An optical reader must hang just above a scale tape while the saddle that carries it travels at 500 mm/s.

Datum: the saddle wall's upright outer face, at the height of two M5 threads 36 mm apart.

- The tape lies level, face up, and runs parallel to the wall; its middle is 48 mm out.
- The reader hangs with its foot 108 mm below the datum. It is fixed by two M3 screws 48 mm apart, along the tape, and is 14 mm wide.
- The gap between reader and tape is 0.8 mm and must be set on site; welded parts around it vary by up to 3 mm.
- A thick deck surrounds the place. Its opening is 64 mm out from the wall and 96 mm along it, 36 mm to one side of the threads' middle and 60 mm to the other, and its top lies at least 15 mm below the datum.
- The reader must be removable from above.
- 30 a year.

The reader sits below a deck and its screws above it, so the holder is an angle that drops through the deck's opening: one leg on the wall, one foot over the tape.

- **Material and process:** 3 mm DC01 sheet, laser-cut, bent once, tapped and zinc plated.
- **Stiffness where it counts:** the sheet is 60 mm wide along the tape. The reader's inertia therefore acts in the upright leg's plane, its stiff direction.
- **Gap:** two upright slots for the M5 screws give 3 mm up and down, which covers the welded parts' error.
- **Foot:** 58 mm long, 10 mm beyond the tape's middle, so the 14 mm wide reader is fully backed. It stays inside the 64 mm opening and lifts out upward.
- **Threads:** M3 straight into the foot, so no nuts can fall onto the tape.

The model, in FreeCAD:

```python
"""Reader arm. Its origin lies on the wall's face at the foot's underside, 108 below the M5 threads; x points away from the wall, y along the tape, z up."""

import math
import FreeCAD as App
import Part
from FreeCAD import Vector

BOTH = (-1, 1)
CLEAR = {3: 3.4, 4: 4.5, 5: 5.5, 6: 6.6, 8: 9, 10: 11, 12: 13.5, 24: 26}
PILLAR_X = 2400
BEAM_W = 400
BEAM_IN = PILLAR_X - BEAM_W / 2
WALL_X = 2050
WALL_T = 12
OUTER_WALL_T = 10
SADDLE_ROOM = 100
DECK_IN = WALL_X + WALL_T + SADDLE_ROOM + OUTER_WALL_T
X_SCALE_X, READER_ANGLE_T, READER_ARM_RISE, READER_ARM_SCREW = BEAM_IN + 20, 3, 108, 18
SENSOR_SCREW = 24


def folded(length, height, thickness, radius, width):
    """A sheet folded into an L, with its outer faces on x = 0 and z = 0."""
    y = -width / 2
    outer = radius + thickness
    near = outer - outer * math.sqrt(0.5)
    far = outer - radius * math.sqrt(0.5)
    a = Vector(0, y, height)
    b = Vector(0, y, outer)
    c = Vector(outer, y, 0)
    d = Vector(length, y, 0)
    e = Vector(length, y, thickness)
    f = Vector(outer, y, thickness)
    g = Vector(thickness, y, outer)
    h = Vector(thickness, y, height)
    wire = Part.Wire([
        Part.LineSegment(a, b).toShape(),
        Part.Arc(b, Vector(near, y, near), c).toShape(),
        Part.LineSegment(c, d).toShape(),
        Part.LineSegment(d, e).toShape(),
        Part.LineSegment(e, f).toShape(),
        Part.Arc(f, Vector(far, y, far), g).toShape(),
        Part.LineSegment(g, h).toShape(),
        Part.LineSegment(h, a).toShape(),
    ])
    return Part.Face(wire).extrude(Vector(0, width, 0))


def slot(y, z, separation, d, depth):
    """An upright slot's cutter, from the wall's face along x."""
    r, low, high = d / 2, z - separation / 2, z + separation / 2
    wire = Part.Wire([
        Part.LineSegment(Vector(0, y + r, low), Vector(0, y + r, high)).toShape(),
        Part.Arc(Vector(0, y + r, high), Vector(0, y, high + r), Vector(0, y - r, high)).toShape(),
        Part.LineSegment(Vector(0, y - r, high), Vector(0, y - r, low)).toShape(),
        Part.Arc(Vector(0, y - r, low), Vector(0, y, low - r), Vector(0, y + r, low)).toShape(),
    ])
    return Part.Face(wire).extrude(Vector(depth, 0, 0))


# Its slots set the reader's gap of 0.8
reach = X_SCALE_X - DECK_IN
arm = folded(reach + 10, READER_ARM_RISE + 16, READER_ANGLE_T, READER_ANGLE_T, 60)
for s in BOTH:
    arm = arm.cut(slot(s * READER_ARM_SCREW, READER_ARM_RISE, 6, CLEAR[5], READER_ANGLE_T))
    arm = arm.cut(Part.makeCylinder(3 / 2, READER_ANGLE_T, Vector(reach, s * SENSOR_SCREW, 0)))

result = arm
Part.show(result)
```
